Design the first gear of a toy's step-up drive. It sits on the wheel axle and drives a small pinion. Levels are measured along the axle from the collar that the gear is pressed against.

- Axle: steel, 2 in diameter, knurled under the gear.
- Pinion: 10 teeth, module 0.5, 20 degree pressure angle, profile shift +0.35, tip diameter 6.2. Its teeth run from level 3.2 to 5.3, and its shaft is 9.0 from the axle. The ratio is 2.6.
- A 14.2 diameter wheel turns on the pinion's shaft between levels 1.2 and 3.0.
- A 14.7 diameter wheel turns on another shaft, 9.4 from the axle, between levels -0.4 and 0.8.
- A thrust face of 4 diameter stands at level 5.4; leave 0.1 of float.
- Torque reaches 39 N mm either way, where a clutch slips.
- It runs greased and must be quiet and cheap. We need 200,000 a year.

A ratio of 2.6 against 10 teeth gives 26 teeth. Their profile shift is -0.35, which balances the pinion's and keeps the centre distance at 9.0.

The material is injection-moulded acetal, which slides well and needs no cutting. The teeth run from level 3.6 to 5.3. That leaves 0.6 over the neighbouring wheel and 0.1 to the thrust face. At 39 N mm the tooth force is 39 / 6.5 = 6 N. The teeth are 0.70 thick at the root and take the load up to 1.12 above it, which gives a form factor of about 0.15. On a 1.7 face that is 47 MPa, and acetal yields at about 65.

That is with sharp corners at the roots, which would raise the stress further and could start cracks as the clutch slips again and again. The roots therefore have fillets of 0.15 radius. The weakest section then lies 0.1 higher and is 0.72 thick, which lifts the form factor to about 0.175 and brings the stress down to about 40 MPa. The fillets end 0.1 short of the pinion's tips.

The neighbouring wheel comes within 1.9 of the axle's centre. The hub is therefore slender, 3.5 across at the teeth and narrowing slightly to the collar, and passes it with about 0.16 to spare. The 14.7 wheel, nearer the collar, clears it by about 0.33. The hub reaches right down to the collar, so the 1.98 bore grips the knurl over a long length and the gear runs true.

The model, in build123d:

```python
"""Axle gear, about z. The collar's face lies at z = -0.1, so the brief's levels are z + 0.1."""

import math
from build123d import *

WALL = 1.2
RIB_DRAFT = 0.6
LEAD = 0.3
PIN_TIGHT_D = 1.98
PLAN, SIDE, FRONT = "z", "x", "y"  # sketch planes by their normal: outlines are (x, y), (y, z) and (x, z)
UP = (0, 0, 1)
CUT = Mode.SUBTRACT
APART = Mode.PRIVATE


def spot(view, point, level):
    """The point of a sketch, in space."""
    u, v = point[:2]
    return Vector({PLAN: (u, v, level), SIDE: (level, u, v), FRONT: (u, level, v)}[view])


def feature(solid, mode=Mode.ADD, both=False):
    """Adds a solid to the piece or cuts it away; both: on the right side too."""
    solids = [*solid.solids(), *(solid.mirror(Plane.YZ).solids() if both else [])]
    if mode != APART:
        add(solids, mode=mode)
    return solid


def boss(view, centre, d, start, end, draft=0, mode=Mode.ADD, both=False):
    """A round boss or hole from start to end, narrowing by the draft."""
    high, across = abs(end - start), Vector(0, 1, 0) if view == SIDE else Vector(1, 0, 0)
    base = Plane(spot(view, centre, start), across, spot(view, (0, 0), end - start))
    narrow = d / 2 - high * math.tan(math.radians(draft))
    return feature(Solid.make_cone(d / 2, narrow, high, base) if draft else Solid.make_cylinder(d / 2, high, base), mode, both)


def turned(view, centre, profile, mode=Mode.ADD, both=False):
    """Revolves a profile of (radius, level) about the axis through centre."""
    across = Vector(0, 1, 0) if view == SIDE else Vector(1, 0, 0)
    corners = [spot(view, centre, p[1]) + across * p[0] for p in profile]
    face = Face(Wire.make_polygon(corners))
    for p, corner in zip(profile, corners):
        if len(p) > 2:
            face = face.fillet_2d(p[2], [face.vertices().sort_by_distance(corner)[0]])
    return feature(Solid.revolve(face, 360, Axis(spot(view, centre, 0), spot(view, (0, 0), 1))), mode, both)


def bore(view, centre, d, mouth, end, both=False):
    """A hole for a pin or peg, with a lead-in at its mouth."""
    inward = math.copysign(LEAD, end - mouth)
    turned(view, centre, [(0, mouth), (d / 2 + LEAD, mouth), (d / 2, mouth + inward), (d / 2, end), (0, end)], CUT, both)


MODULE, SHIFT, BACKLASH = 0.5, 0.35, 0.1
MESHES = [(26, 10), (27, 10), (28, 8)]  # wheel and pinion: 24.6 to 1 in all; their grease is left out
CASE_X = 6.7
CASE_WALL = WALL
PARTITION_X = (-1.9, -0.8)
END_FLOAT = 0.1  # at each end of every shaft
GEAR_FROM, GEAR_TO = PARTITION_X[1] + END_FLOAT, CASE_X - CASE_WALL - END_FLOAT
GEAR_PLANES = [(3.5, 5.2), (1.1, 3.1), (-0.5, 0.7)]  # faces of the three wheels, further apart than they can float
GEAR_HUB_D = 3.3
COLLAR_T = 0.6
TOOTH_ROOT_R, PINION_REACH = 0.15, 5.9  # fillets of the tooth roots; the pinion's tips come so near to the axle's centre


def gear(teeth, shift, addendum, start, end):
    """Involute teeth about z, one of them pointing along x."""
    pitch = MODULE * teeth / 2
    base, tip, root = pitch * math.cos(math.radians(20)), pitch + MODULE * (addendum + shift), pitch - MODULE * (1.35 - shift)
    involute = lambda r: math.tan(a := math.acos(min(base / r, 1))) - a
    thick = MODULE * (math.pi / 2 + 2 * shift * math.tan(math.radians(20))) - BACKLASH / 2
    half = lambda r: thick / (2 * pitch) + involute(pitch) - involute(r)
    polar = lambda r, a: (r * math.cos(a), r * math.sin(a), start)
    low = max(base, root)
    edges = []
    for k in range(teeth):
        mid, step = 2 * math.pi * k / teeth, 2 * math.pi / teeth
        for side in (-1, 1):
            edges.append(Edge.make_three_point_arc(*(polar(r, mid + side * half(r)) for r in (low, (low + tip) / 2, tip))))
            if low > root:
                edges.append(Edge.make_line(polar(root, mid + side * half(low)), polar(low, mid + side * half(low))))
        edges.append(Edge.make_line(polar(tip, mid - half(tip)), polar(tip, mid + half(tip))))
        edges.append(Edge.make_line(polar(root, mid + half(low)), polar(root, mid + step - half(low))))
    extrude(Face(Wire.combine(edges)[0]), end - start, dir=UP)


def wheel_teeth(stage):
    gear(MESHES[stage][0], -SHIFT, 1.05, *GEAR_PLANES[stage])


with BuildPart() as wheel:
    wheel_teeth(0)
    # Fillets at the tooth roots, which lie deeper than the pinion's tips reach
    fillet(wheel.edges().filter_by(Axis.Z).filter_by(lambda edge: math.hypot(edge.center().X, edge.center().Y) < PINION_REACH), TOOTH_ROOT_R)
    boss(PLAN, (0, 0), GEAR_HUB_D + 0.2, GEAR_PLANES[0][1], GEAR_FROM + COLLAR_T, RIB_DRAFT)
    bore(PLAN, (0, 0), PIN_TIGHT_D, GEAR_FROM + COLLAR_T, GEAR_TO)

result = wheel.part
```
